In a mains-fed drive, the power board's component side looks at an earthed aluminium wall 7.5 mm away. A bent lead or loose strand could bridge the two, with up to 400 V between them. Please insulate the wall.

Coordinates are y back from the drive's front and z up from its foot. The flat part of the wall runs from y = 85 to 140.6 mm, and from the foot's edge at z = 2.6 to a rib at z = 171 mm; forward of y = 110 the rib climbs, to z = 179 mm at y = 90. The board's top edge climbs too, to z = 177 mm at the wall's front edge. Three arms, 10.5 mm wide, carry the wall's face on forward under the board at z = 9, 121 and 176 mm, each with a board post at y = 27; the top arm is cut away up to z = 173.7 mm beside two capacitors. The power module must touch the metal directly: its raised seat is 24 × 48.4 mm, centred at y = 108.8, z = 62. Two board posts, 7.4 mm at their roots, stand at y = 131, z = 10 and z = 161. The wall gets hot, perhaps 90 °C. The insulation must stay put for the drive's life and must not feed a fire. We build 20,000 drives a year, with one such wall in each.

The wall is flat, so a die-cut film is enough; a moulded tray would take room and need its own tool. Flame-retardant polycarbonate film stands 90 °C. It is self-adhesive, so no screw has to pierce the insulation.

It is 0.4 mm thick, which safety standards commonly accept for a single layer of solid insulation, and leaves 7.1 mm to the board. Its main part covers y = 85.8 to 139.5 and z = 4 to 169 mm, just inside the wall's edges, so that no rim rides up on the rear plate or the rib. That rectangle alone would leave bare some of the metal that the board looks at: the wall's upper front corner, up to 7.6 mm above it, and the three arms. So the top edge rises from z = 169 mm at y = 110 to 177 mm at y = 90 and on to y = 84 mm, past the rib's front end, and tongues run forward along the arms to y = 32 mm, just behind their posts: 8 mm wide on the lower two, and from z = 172 to 179.5 mm on the top one, cut out to a 15 mm radius about each capacitor's centre, at y = 42 and 66, z = 159.5 mm. A rim of 1 to 2 mm stays bare along the arms' edges, so that no tongue overhangs them. The arms' ends round the posts stay bare, and so does the earth bar across the lowest one, at y = 19 to 24.5 mm and up to z = 41 mm, which stands only 3.5 mm from the board. Over these the board must carry nothing live.

The opening for the module's seat is 25 × 49.4 mm, which is 0.5 mm clear all round. The film then can't creep under the module and spoil its contact. The post holes are 7.8 mm, 0.2 mm clear at the root, and help to place the sheet. Square corners are rounded to 1 mm, since sharp ones peel first, and at the tongues' roots would start a tear.

The model, in CadQuery:

```python
"""Insulating sheet. Covers the web and its arms under the power board; x and y are the drive's y and z."""

import math

import cadquery as cq

SHELL_END = 140.5
FIN_Y = 86.8
FIN_PITCH = 11
POWER_SCREWS = [(27, 9), (27, 121), (27, 175), (131, 10), (131, 161)]  # y, z
BOSS_D = 7
MODULE_AT = (FIN_Y + 2 * FIN_PITCH, 62)
MODULE_SIZE = (22, 44.4, 5.4)
CAPACITORS = [(42, 159.5), (66, 159.5)]  # y, z
FRONT, TIP = FIN_Y - 1, 32  # the front edge on the wall, and the ends of the tongues, behind the arms' posts


def outline(corners, thickness):
    """A sheet through corners (x, y) or (x, y, radius)."""
    sheet = cq.Workplane("XY").polyline([c[:2] for c in corners]).close().extrude(thickness)
    for radius in {c[2] for c in corners if len(c) > 2}:
        spots = [c[:2] for c in corners if c[2:] == (radius,)]
        sheet = (
            sheet.edges("|Z")
            .filter(lambda e: any(math.dist((e.Center().x, e.Center().y), s) < 1e-4 for s in spots))
            .fillet(radius)
        )
    return sheet


sheet = outline([(SHELL_END - 1, 4, 1), (SHELL_END - 1, 169, 1), (110, 169), (90, 177), (84, 177, 1), (84, 179.5, 1),  # up beside the rib, and past its front end
                 (TIP, 179.5, 1), (TIP, 172, 1), (FRONT, 172, 1),  # a tongue along each arm, from the top one down
                 (FRONT, 125, 1), (TIP, 125, 1), (TIP, 117, 1), (FRONT, 117, 1),
                 (FRONT, 13, 1), (TIP, 13, 1), (TIP, 5, 1), (FRONT, 5), (FRONT + 1, 4)], 0.4)

module = (
    cq.Workplane("XY")
    .center(*MODULE_AT)
    .rect(MODULE_SIZE[0] + 3, MODULE_SIZE[1] + 5)
    .extrude(0.4)
    .edges("|Z")
    .fillet(2)
)
bosses = (
    cq.Workplane("XY")
    .pushPoints([(y, z) for y, z in POWER_SCREWS if y > FIN_Y])
    .circle(BOSS_D / 2 + 0.4)
    .extrude(0.4)
)
# the top arm is cut away beside them
capacitors = cq.Workplane("XY").pushPoints(CAPACITORS).cylinder(0.4, 15, centered=(True, True, False))

result = sheet.cut(module).cut(bosses).cut(capacitors)
```
